The front wheel of a mower's track turns on two 6204 bearings (20 × 47 × 14 mm, inner ring 28.6 mm outside), and this fixed axle carries them. From the wheel's middle, each bearing lies from 23 to 37 mm, followed by a loose 5 mm ring. A 6 mm fork plate with an 11 mm hole on the axis has its inner face at 42 mm. The axle must keep the plates apart and be removable with the wheel. Track tension and a stump under the nose together put 2.7 kN on the wheel. Reversing at full torque is worse: the track then pulls with 2.6 kN on both sides of the wheel, which makes 5.1 kN. Water and mud get at the ends. Plan for 400 a year.

Each end carries half of 5.1 kN, and the bearing's middle is only 12 mm from the plate. The bending moment is 2.55 kN × 12 mm = 31 N m, or about 42 MPa in a 20 mm axle with tapped ends. Strength is no problem, so the bearing's bore sets the diameter.

The axle is turned from C45 bar to 84 mm, the full distance between the plates. Its end faces therefore take the clamping. A 26 mm collar, 46 mm long, sets the bearings apart and stays inside their 28.6 mm rings. A 6204 wants a shoulder of at least 25.6 mm. A 24 mm collar would be too low: between the ring's rounded corner and the collar's broken edge it would leave at most 0.5 mm to bear on, where 26 mm leaves up to 1.5 mm. The seats are 19.99 mm over the zinc, so the bearings slide on.

Both ends are tapped M10, 22 mm deep, for screws through the plates' holes. At 20 kN and a friction of 0.15 each joint holds 3 kN, about 1.2 times its load. The axle is zinc plated.

The part in CadQuery (millimetres):

```python
"""Idler axle."""

from math import radians, tan
import cadquery as cq

edge_break = 0.5
wheel_bearing = (20, 47, 14, 28.6)
spacer_l = 5
fork_in = 42


def tap_end(d, z, way, depth):
    """A blind tapped hole in the end at z, with the drill's run-on and point."""
    core = {8: 6.8, 10: 8.5}[d] / 2
    return (
        cq.Workplane("XZ")
        .polyline([
            (0, z),
            (d / 2, z),
            (d / 2, z - way * depth),
            (core, z - way * depth),
            (core, z - way * (depth + 6)),
            (0, z - way * (depth + 6 + core * tan(radians(20)))),
        ])
        .close()
        .revolve(360, (0, 0, 0), (0, 1, 0))
    )


axle_thread = 22
collar = fork_in - spacer_l - wheel_bearing[2]
collar_h = 3  # a 6204 wants a shoulder of at least 25.6
d = wheel_bearing[0] - 0.01

journals = cq.Workplane("XY").cylinder(2 * fork_in, d / 2).edges("%CIRCLE").chamfer(edge_break)

idler_axle = (
    cq.Workplane("XY")
    .cylinder(2 * collar, wheel_bearing[0] / 2 + collar_h)
    .edges("%CIRCLE")
    .chamfer(edge_break)
    .union(journals)
    .cut(tap_end(10, fork_in, 1, axle_thread))
    .cut(tap_end(10, -fork_in, -1, axle_thread))
)

result = idler_axle
```
